This part encloses the motors, belts and 200 V wiring on top of a robot's outer link. It must be self-extinguishing, look tidy, and lift off for service.

Datum: the link's flat rim at the elbow axis, x toward the tool shaft, z up.

- Rim outline: arcs of radius 65 at x = -28 and 52 at x = 250, joined by tangents. M4 threads at (48, ±54.5) and (214, ±46.7).
- Inside: motors 60 mm square at x = 76, 115 high, and 40 mm square at x = 132, 110 high; a cable loop up to z = 157 near x = 16.
- Nearest the wall: a nut plate of radius 47 at x = 250, up to z = 4, and a brake plate at x = 184 that reaches y = ±49 between z = 49 and 54.
- At x = 250 a shaft with a 38 mm collar travels between z = 225 and 35.
- A user panel, 100 × 68 mm, centred at x = 108, z = 161, sloping 15° down toward the shaft. M3 screws on 89 × 56 mm; the parts behind it need 78 × 58 mm.
- A lamp with an M16 neck at x = 180, z = 137.
- 1,500 a year.

A deep shell with several seats at different heights suits injection moulding, and 1,500 a year carries the mould. The material is ABS V0, which puts itself out. Walls are 2.5 mm with 1.5° of draft, 1° in the flutes, and inside corners are rounded.

The outline follows the rim, set in by 1.5 mm so that a small mismatch doesn't show as an overhang. The roof is one arch that peaks at 172 mm over the cable loop and falls toward the nose.

Screws at the rim of a tall hood are hard to reach. Four flutes, 14 mm wide at the foot, run up the sides, so a long key goes straight down to each screw on a 2.5 mm floor.

Round the shaft stands a chimney with a 41 mm bore at its top, which clears the collar by 1.5 mm a side. The panel lies on a raised pad, thickened to 4 mm, with 4 mm holes for hot-set M3 inserts. These holes stand square to the panel, 15° off the mould's draw, so they are drilled in a jig after moulding. The lamp has its own boss with a 16.3 mm hole.

CAD program (build123d, mm):

```python
"""Arm 2 cover."""

import functools
import math
from build123d import *

def both_sides(y, *xs):
    return [(x, side * y) for x in xs for side in (1, -1)]


def corners(w, h, x=0, y=0):
    return [(x + i * w / 2, y + j * h / 2) for i, j in ((1, 1), (-1, 1), (-1, -1), (1, -1))]


LINK_2 = 250
CLEAR = {3: 3.4, 4: 4.5, 5: 5.5, 10: 11}
MOULD_DRAFT, WALL = 1.5, 2.5
ROOT_R = WALL / 2  # where two walls of a moulding meet
NOSE_R, TAIL_R, TAIL_X = 52, 65, -28
COVER_INSET, COVER_EDGE_R = 1.5, 4
ROOF = [(307, -2), (291, 40), (270, 69), (240, 97), (206, 118), (164, 137), (125, 151), (85, 162), (45, 169), (0, 172), (-40, 167), (-72, 149), (-98, 108)]
FLUTES, FLUTE_W, FLUTE_R, FLUTE_IN = (214, 48), 14, 5, 7
CHIMNEY_D, CHIMNEY_TOP = 46, 131
LAMP_X, LAMP_SEAT, LAMP_BOSS, LAMP_THREAD = 180, 137, 36, 16
LAMP_BLEND = 4
PANEL_AT = (108, 161)
PANEL_SLOPE = 15
PANEL = (100, 68)
PANEL_SCREWS, PANEL_WINDOW, PANEL_SEAT_T = corners(89, 56), (78, 58), 4


def level(z, down=False):
    return Plane(origin=(0, 0, z), x_dir=(1, 0, 0), z_dir=(0, 0, -1 if down else 1))


def disc(d, z0, z1, at=((0, 0),), mode=Mode.ADD, on=Plane.XY):
    with Locations(*(on.location * Pos(x, y, (z0 + z1) / 2) for x, y in at)):
        Cylinder(d / 2, abs(z1 - z0), mode=mode)


def bore(d, z0, z1, at=((0, 0),), on=Plane.XY):
    disc(d, z0, z1, at, Mode.SUBTRACT, on)


def cone(d0, d1, z0, z1, at=((0, 0),), mode=Mode.ADD, on=Plane.XY):
    with Locations(*(on.location * Pos(x, y, (z0 + z1) / 2) for x, y in at)):
        Cone(d0 / 2, d1 / 2, z1 - z0, mode=mode)


def slab(w, h, z0, z1, r=0, at=((0, 0),), mode=Mode.ADD, on=Plane.XY, taper=0):
    with BuildSketch(on.offset(z0)) as s:
        with Locations(*at):
            RectangleRounded(w, h, r) if r else Rectangle(w, h)
    extrude(s.sketch, abs(z1 - z0), dir=on.z_dir * math.copysign(1, z1 - z0), taper=taper, mode=mode)


def spread(height, draft):
    return height * math.tan(math.radians(draft))


def edges_at(part, z):
    return part.edges().filter_by(lambda e: abs(e.bounding_box().min.Z - z) < 0.01 and abs(e.bounding_box().max.Z - z) < 0.01)


FLANK = math.asin((TAIL_R - NOSE_R) / (LINK_2 - TAIL_X))


def half_width(x):
    return (NOSE_R + (LINK_2 - x) * math.sin(FLANK)) / math.cos(FLANK)


def arm2_plan(z, inset=0):
    """Nose and tail arcs with their tangents."""
    nose, tail, s, c = NOSE_R - inset, TAIL_R - inset, math.sin(FLANK), math.cos(FLANK)
    with BuildSketch(level(z)) as plan:
        with BuildLine():
            front = ThreePointArc((LINK_2 + nose * s, -nose * c), (LINK_2 + nose, 0), (LINK_2 + nose * s, nose * c))
            back = ThreePointArc((TAIL_X + tail * s, tail * c), (TAIL_X - tail, 0), (TAIL_X + tail * s, -tail * c))
            Line(front @ 1, back @ 0)
            Line(back @ 1, front @ 0)
        make_face()
    return plan.sketch


COVER_SCREWS = [at for x in FLUTES for at in both_sides(round(half_width(x) - FLUTE_IN, 1), x)]
QUILL_AT = [(LINK_2, 0)]
PANEL_PLANE = Plane(Pos(PANEL_AT[0], 0, PANEL_AT[1]) * Rot(0, PANEL_SLOPE, 0))


def cover_flutes(wall):
    with BuildPart() as p:
        for x, y in COVER_SCREWS:
            for z in (0, 200):
                grow = wall + spread(z, 1)
                with BuildSketch(level(WALL - wall + z)):
                    with Locations((x, y + math.copysign(15 - FLUTE_R, y))):
                        RectangleRounded(FLUTE_W + 2 * grow, 30 + 2 * grow, FLUTE_R + grow)
            loft()
        if not wall:
            fillet(edges_at(p, WALL), ROOT_R)
    return p.part


@functools.cache
def cover_body(wall=0):
    """The tall cover's outside, or with wall the room in it."""
    with BuildSketch(Plane.XZ.offset(-TAIL_R - 5)) as side:
        with BuildLine():
            roof = Spline(*ROOF, mode=Mode.PRIVATE)
            arch = Spline(*(Vector(at) + roof.tangent_at(at).rotate(Axis.Z, 90) * wall for at in ROOF))
            Polyline(arch @ 1, ((arch @ 1).X, -20), ((arch @ 0).X, -20), arch @ 0)
        make_face()
    with BuildPart() as p:
        extrude(arm2_plan(-10, COVER_INSET + wall - spread(10, MOULD_DRAFT)), 200, taper=MOULD_DRAFT)
        extrude(side.sketch, 2 * TAIL_R + 10, dir=(0, -1, 0), mode=Mode.INTERSECT)
        split(bisect_by=Plane.XY)
        uprights = []
        if wall:
            add(cover_flutes(wall), mode=Mode.SUBTRACT)
            uprights = p.edges(Select.NEW).filter_by(lambda e: abs((e % 0.5).Z) > 0.9)
        fillet([*uprights, *p.faces().sort_by(lambda f: f.normal_at().Z)[-1].edges()], COVER_EDGE_R - wall)
        flare = 2 * spread(80, MOULD_DRAFT)
        with BuildPart(mode=Mode.PRIVATE) as chimney:
            cone(CHIMNEY_D - 2 * wall + flare, CHIMNEY_D - 2 * wall, CHIMNEY_TOP - 80, CHIMNEY_TOP, QUILL_AT)
        with BuildPart(mode=Mode.PRIVATE) as boss:
            cone(LAMP_BOSS - 2 * wall + flare, LAMP_BOSS - 2 * wall, LAMP_SEAT - wall - 80, LAMP_SEAT - wall, [(LAMP_X, 0)])
            fillet(edges_at(boss, LAMP_SEAT - wall), LAMP_BLEND - wall)
        with BuildPart(mode=Mode.PRIVATE) as pad:
            grow = 2 * spread(40, MOULD_DRAFT) + 3 - 2 * wall
            slab(PANEL[0] * math.cos(math.radians(PANEL_SLOPE)) + grow, PANEL[1] + grow, PANEL_AT[1] - 40, PANEL_AT[1] + 20, 7 - wall, [(PANEL_AT[0], 0)], taper=MOULD_DRAFT)
            split(bisect_by=PANEL_PLANE.offset(-PANEL_SEAT_T if wall else 0), keep=Keep.BOTTOM)
            if wall:
                fillet(pad.faces().sort_by(Axis.Z)[-1].edges(), ROOT_R)
        add([chimney.part, boss.part, pad.part])
        if wall:
            with BuildPart(mode=Mode.PRIVATE) as window:
                slab(PANEL_WINDOW[0] * math.cos(math.radians(PANEL_SLOPE)) + 2, PANEL_WINDOW[1] + 2, PANEL_AT[1] - 40, PANEL_AT[1] + 20, 5, [(PANEL_AT[0], 0)], taper=MOULD_DRAFT)
                split(bisect_by=PANEL_PLANE, keep=Keep.BOTTOM)
            add(window.part)
            disc(LAMP_THREAD + 0.3, LAMP_SEAT - 5, LAMP_SEAT, [(LAMP_X, 0)])
            disc(CLEAR[4], 0, WALL, COVER_SCREWS)
        else:
            fillet(p.edges(Select.NEW), ROOT_R)
            add(cover_flutes(wall), mode=Mode.SUBTRACT)
    return p.part


with BuildPart() as p:
    add(cover_body())
    add(cover_body(WALL), mode=Mode.SUBTRACT)
    bore(4, -PANEL_SEAT_T - 0.1, 0, PANEL_SCREWS, PANEL_PLANE)

result = p.part
```
